Torque from a robot joint's motor enters the gearbox through this shaft. Distances run rearward from the front face of its front bearing.

- Planets: three, 25 teeth, module 1, 20°, on a 24 mm radius, from -8.2 to -3.2 mm. A thrust washer lies in front at -8.45 mm.
- Bearings: two, bore 20 mm, at 0 to 4 and 7.2 to 11.2 mm, with a loose spacer between them.
- Rotor hub: 11.2 to 14.6 mm, bore 20 mm with two flats 18.1 mm apart.
- Nut: M18 × 0.75, 3.5 mm of thread behind the hub; it clamps hub, bearings and spacer.
- A tube of 14.5 mm diameter passes through the centre at a different speed.

The shaft turns at 2,400 rpm and carries 3.9 N m at peak, in both directions. The yearly need is 5,000.

A separate sun would need its own joint in a wall of a few millimetres, so the teeth are cut on the shaft itself. With 25-tooth planets at 24 mm the sun has 23 teeth. Its root diameter is 20.5 mm, just above the 20 mm bearing seat, so the hob can run out over the 22.4 mm collar that the first bearing rests on.

The bore is 15 mm, which leaves 0.25 mm round the tube and 2.75 mm under the tooth roots. Each mesh takes 3.9 / (3 × 0.0115) = 113 N, or 68 MPa at the root over 5 mm of face.

The material is 16MnCr5, turned, milled, hobbed, case-hardened and ground, with the thread kept soft. The bearing seat ends 0.4 mm inside the hub, so the nut clamps the hub and not the shaft's step. Two flats, 18.07 mm apart, drive the hub. The thinnest wall is 1 mm, at the thread relief, behind the torque's path.

The model, in FreeCAD:

```python
"""Sun shaft. z runs rearward from its front end, which lies 8.3 mm in front of the first bearing's front face."""

import math
import FreeCAD as App
import Part
from FreeCAD import Vector

SLIP = 0.03
EDGE = 0.3  # broken edge
LEAD = 0.5  # lead-in chamfer
RELIEF = 1.2  # length of the thread's relief
MAIN_B = 8
MAIN_Z = 4.5
MAIN_BACK_Z = MAIN_Z + MAIN_B
SHIM_GAP = 1
SHOULDER_T = 1
FLANGE_BACK_Z = MAIN_BACK_Z + SHOULDER_T
MODULE, PRESSURE_ANGLE = 1, 20
SUN_TEETH = 23
BACKLASH = 0.025  # off each wheel's teeth
SUN_D = MODULE * (SUN_TEETH + 2)
OUTPUT_FACE = 10
WASHER_T = 0.5
END_PLAY = 0.15
OUTPUT_WINDOW = OUTPUT_FACE + 2 * WASHER_T + END_PLAY
CAGE_T = 3
CARRIER_T = 4
CARRIER_GAP = 0.5
CARRIER_Z = FLANGE_BACK_Z + OUTPUT_WINDOW + CAGE_T + CARRIER_GAP
THRUST_T = 0.3
THRUST_PLAY = 0.15
RING_GEAR_L = 24.5
RING_GEAR_Z = MAIN_BACK_Z + SHIM_GAP
PARTITION_Z = RING_GEAR_Z + RING_GEAR_L
DISH_DEPTH = 2.9
ROTOR_SEAT_D = 20
ROTOR_BEARING_B = 4
RIB_L = 2
WAVE_H = 1.2
SPACER_OD = 22.4
SPACER_L = RIB_L + WAVE_H
FRONT_BEARING_Z = PARTITION_Z + DISH_DEPTH
REAR_BEARING_Z = FRONT_BEARING_Z + ROTOR_BEARING_B + SPACER_L
HUB_Z = REAR_BEARING_Z + ROTOR_BEARING_B
HUB_L = 3.4
HUB_FLATS = 18.1
ROTOR_THREAD_D = 18
ROTOR_NUT_T = 3.5
SHAFT_Z = CARRIER_Z + CARRIER_T + THRUST_T + THRUST_PLAY
SHAFT_BORE, SHAFT_COLLAR = 15, 0.6
SHAFT_SHOULDER = FRONT_BEARING_Z - SHAFT_Z
SHAFT_SEAT_END = HUB_Z + HUB_L - 0.4 - SHAFT_Z  # inside the hub, so that the nut clamps
SHAFT_L = HUB_Z + HUB_L + ROTOR_NUT_T - 0.1 - SHAFT_Z


def polar(radius, angle):
    return Vector(radius * math.cos(math.radians(angle)), radius * math.sin(math.radians(angle)), 0)


def section(points):
    corners = [Vector(x, 0, z) for x, z in points]
    return Part.Face(Part.makePolygon(corners + corners[:1]))


def spline(points):
    curve = Part.BSplineCurve()
    curve.interpolate(points)
    return curve.toShape()


def flank(teeth, start_d, tip_d, thinner, steps=4):
    """(radius, angle from the tooth's middle) along an involute flank."""
    alpha = math.radians(PRESSURE_ANGLE)
    base = MODULE * teeth / 2 * math.cos(alpha)
    half = (math.pi / 2 - thinner / MODULE) / teeth + math.tan(alpha) - alpha
    first, last = (math.sqrt(max((d / 2 / base) ** 2 - 1, 0)) for d in (start_d, tip_d))
    rolls = [first + (last - first) * k / steps for k in range(steps + 1)]
    return [(base * math.hypot(1, t), math.degrees(half - t + math.atan(t))) for t in rolls]


def toothed(teeth, root_d, tip_d, thinner):
    """The outline of an involute wheel, with a tooth on +x."""
    side, pitch = flank(teeth, root_d, tip_d, thinner), 360 / teeth
    (foot, wide), (tip, narrow) = side[0], side[-1]
    edges = []
    for a in (k * pitch for k in range(teeth)):
        edges += [
            spline([polar(r, a - half) for r, half in side]),
            Part.Arc(polar(tip, a - narrow), polar(tip, a), polar(tip, a + narrow)).toShape(),
            spline([polar(r, a + half) for r, half in reversed(side)]),
            Part.Arc(polar(foot, a + wide), polar(root_d / 2, a + pitch / 2), polar(foot, a + pitch - wide)).toShape(),
        ]
    return Part.Face(Part.Wire(edges))


def wheel_outline(teeth):
    return toothed(teeth, MODULE * (teeth - 2.5), MODULE * (teeth + 2) + 0.1, BACKLASH)


SHAFT_SEAT_R = (ROTOR_SEAT_D - 0.01) / 2
SHAFT_OUTSIDE = [
    (SUN_D / 2 - EDGE, 0), (SUN_D / 2, EDGE), (SUN_D / 2, SHAFT_SHOULDER - SHAFT_COLLAR), (SPACER_OD / 2, SHAFT_SHOULDER - SHAFT_COLLAR),
    (SPACER_OD / 2, SHAFT_SHOULDER), (SHAFT_SEAT_R, SHAFT_SHOULDER), (SHAFT_SEAT_R, SHAFT_SEAT_END - EDGE), (SHAFT_SEAT_R - EDGE, SHAFT_SEAT_END),
    (ROTOR_THREAD_D / 2 - LEAD, SHAFT_SEAT_END), (ROTOR_THREAD_D / 2 - LEAD, SHAFT_SEAT_END + RELIEF), (ROTOR_THREAD_D / 2, SHAFT_SEAT_END + RELIEF),
    (ROTOR_THREAD_D / 2, SHAFT_L - LEAD), (ROTOR_THREAD_D / 2 - LEAD, SHAFT_L)]
SHAFT_INSIDE = [(SHAFT_BORE / 2 + EDGE, 0), (SHAFT_BORE / 2, EDGE), (SHAFT_BORE / 2, SHAFT_L)]
FLATS_START = HUB_Z - SHAFT_Z - 0.2

shaft = section([*SHAFT_OUTSIDE, *SHAFT_INSIDE[::-1]]).revolve(Vector(0, 0, 0), Vector(0, 0, 1), 360)

# the gaps between the teeth
wheel = wheel_outline(SUN_TEETH).extrude(Vector(0, 0, SHAFT_SHOULDER))
gaps = Part.makeCylinder(SUN_D, SHAFT_SHOULDER).cut(wheel)
shaft = shaft.cut(gaps)

# two flats drive the hub
flat_x = (HUB_FLATS - SLIP) / 2
for x in (flat_x, -flat_x - 2):
    shaft = shaft.cut(Part.makeBox(2, ROTOR_SEAT_D, SHAFT_L, Vector(x, -ROTOR_SEAT_D / 2, FLATS_START)))

result = shaft.removeSplitter()
Part.show(result)
```
